The roof of a breaker's cradle has to go on and off without reaching the outside of the side plates. Design its left bracket.

Heights are from the shelf, depths from the side plate's front edge. The plate's inner face carries two M5 studs at height 320, depths 24 and 200. The roof plate's underside is at 336, with M4 screws from above at depths 104 and 188. The top cover has M3 screws at depths 81 and 209. All four sit 14 from the side plate. The roof is set down 8 behind its place, then slid forward.

Keep under 330 ahead of depth 70, and within 23 of the side plate. One flat blank should also serve the right hand, where wires need a 39 mm opening at depth 53, height 322. Contact springs and arc gas push up: allow 200 N. 2,000 a year.

The part is an angle of 2 mm galvanised sheet, laser cut and bent once: an upright leg on the studs and a top leg, 22 wide, under the roof.

- The stud slots are 7 wide and run 8 forward. The front one opens at the leg's front edge, the rear one downward, so the roof drops over the rear stud, just behind the front one, and slides home.
- Then at least 8.5 mm of steel lie under each stud, and the roof can't lift while it is home. Loose nuts would let it slide back, and nearly 8 back it comes free, so they must be tight.
- The top leg has holes of 5.4 for M4 press nuts and tapped M3 holes for the cover. 200 N at 13 from the upright leg bends it with 2,600 / 98 mm³ = 27 MPa.
- Ahead of the top leg an arm reaches to the front stud. It leaves the 39 mm opening free by dipping below it, so the same blank, bent the other way, makes the right hand.

The model, in FreeCAD:

```python
"""Left top bracket. x = 0 is the cradle's middle; the left side plate's inner face lies at x = -156."""

import math

import FreeCAD as App
import Part
from FreeCAD import Vector

SIDES = (-1, 1)
SHEET = 3  # the side plates' thickness
CLINCH = {4: 5.4, 5: 6.4}  # holes for self-clinching nuts
HALF_W = 159
INNER = HALF_W - SHEET
LIP_Z = 328
COVER_HOLES = [(s * 142, y) for s in SIDES for y in (81, 209)]
WIRE_ENTRY = (53, 322)
WIRE_ENTRY_D = 35
BRACKET_Y, BRACKET_Z, BRACKET_T = (70, 217), 336, 2
TOP_STUDS, TOP_SLIDE = [(24, 320), (200, 320)], 8  # the top is set down behind its place and slid onto the studs
ROOF_SCREWS = [(s * 142, y) for s in SIDES for y in (104, 188)]


def outline(*corners):
    """A polygon; a fourth number rounds that corner."""
    points = [Vector(*c[:3]) for c in corners]
    arcs, ends = [], []
    for i, (p, corner) in enumerate(zip(points, corners)):
        if len(corner) < 4:
            arcs.append([])
            ends.append((p, p))
            continue
        r = corner[3]
        before = (points[i - 1] - p).normalize()
        after = (points[(i + 1) % len(points)] - p).normalize()
        half = before.getAngle(after) / 2
        reach = r / math.tan(half)
        start, end = p + before * reach, p + after * reach
        middle = p + (before + after).normalize() * (r / math.sin(half) - r)
        arcs.append([Part.Arc(start, middle, end).toShape()])
        ends.append((start, end))
    edges = []
    for arc, a, b in zip(arcs, ends, ends[1:] + ends[:1]):
        edges += arc + [Part.makeLine(a[1], b[0])]
    return Part.Face(Part.Wire(edges))


def slot(w, start, dy, x, depth):
    """A slot through the upright plate, from start along y."""
    y, z = start
    low, high, r = min(y, y + dy), max(y, y + dy), w / 2
    a, b = Vector(x, low, z - r), Vector(x, high, z - r)
    c, d = Vector(x, high, z + r), Vector(x, low, z + r)
    wire = Part.Wire([
        Part.makeLine(a, b),
        Part.Arc(b, Vector(x, high + r, z), c).toShape(),
        Part.makeLine(c, d),
        Part.Arc(d, Vector(x, low - r, z), a).toShape(),
    ])
    return Part.Face(wire).extrude(Vector(depth, 0, 0))


def make_right_top_bracket():
    """Its slots hook under the studs, so neither the contact springs nor the arc gas can lift the top."""
    x, z, low = INNER - BRACKET_T, BRACKET_Z - BRACKET_T, BRACKET_Z - 28
    keel = WIRE_ENTRY[1] - WIRE_ENTRY_D / 2 - 12  # its arm passes under the wire entry
    (front, _), (back, level) = TOP_STUDS
    y, end = BRACKET_Y

    strip = outline((x, y, low), (INNER, y, low), (INNER, y, BRACKET_Z, 2 * BRACKET_T),
                    (INNER - 22, y, BRACKET_Z), (INNER - 22, y, z), (x, y, z, BRACKET_T))
    plate = outline((x, front - 4, low, 2), (x, front + 14, keel, 10), (x, y, keel, 10), (x, y + 20, low),
                    (x, y, LIP_Z), (x, front - 4, LIP_Z, 2))
    part = strip.extrude(Vector(0, end - y, 0)).fuse(plate.extrude(Vector(BRACKET_T, 0, 0))).removeSplitter()

    depth = BRACKET_T + 2
    for stud in TOP_STUDS:
        part = part.cut(slot(7, stud, -TOP_SLIDE, x - 1, depth))
    part = part.cut(Part.makeBox(depth, 7, level - low + 1, Vector(x - 1, back - TOP_SLIDE - 3.5, low - 1)))
    part = part.cut(Part.makeCylinder((WIRE_ENTRY_D + 4) / 2, depth, Vector(x - 1, *WIRE_ENTRY), Vector(1, 0, 0)))
    for d, centres in ((3, COVER_HOLES[2:]), (CLINCH[4], ROOF_SCREWS[2:])):
        for centre in centres:
            part = part.cut(Part.makeCylinder(d / 2, depth, Vector(*centre, z - 1)))
    return part.removeSplitter()


piece = make_right_top_bracket()

result = piece.mirror(Vector(0, 0, 0), Vector(1, 0, 0))
Part.show(result)
```
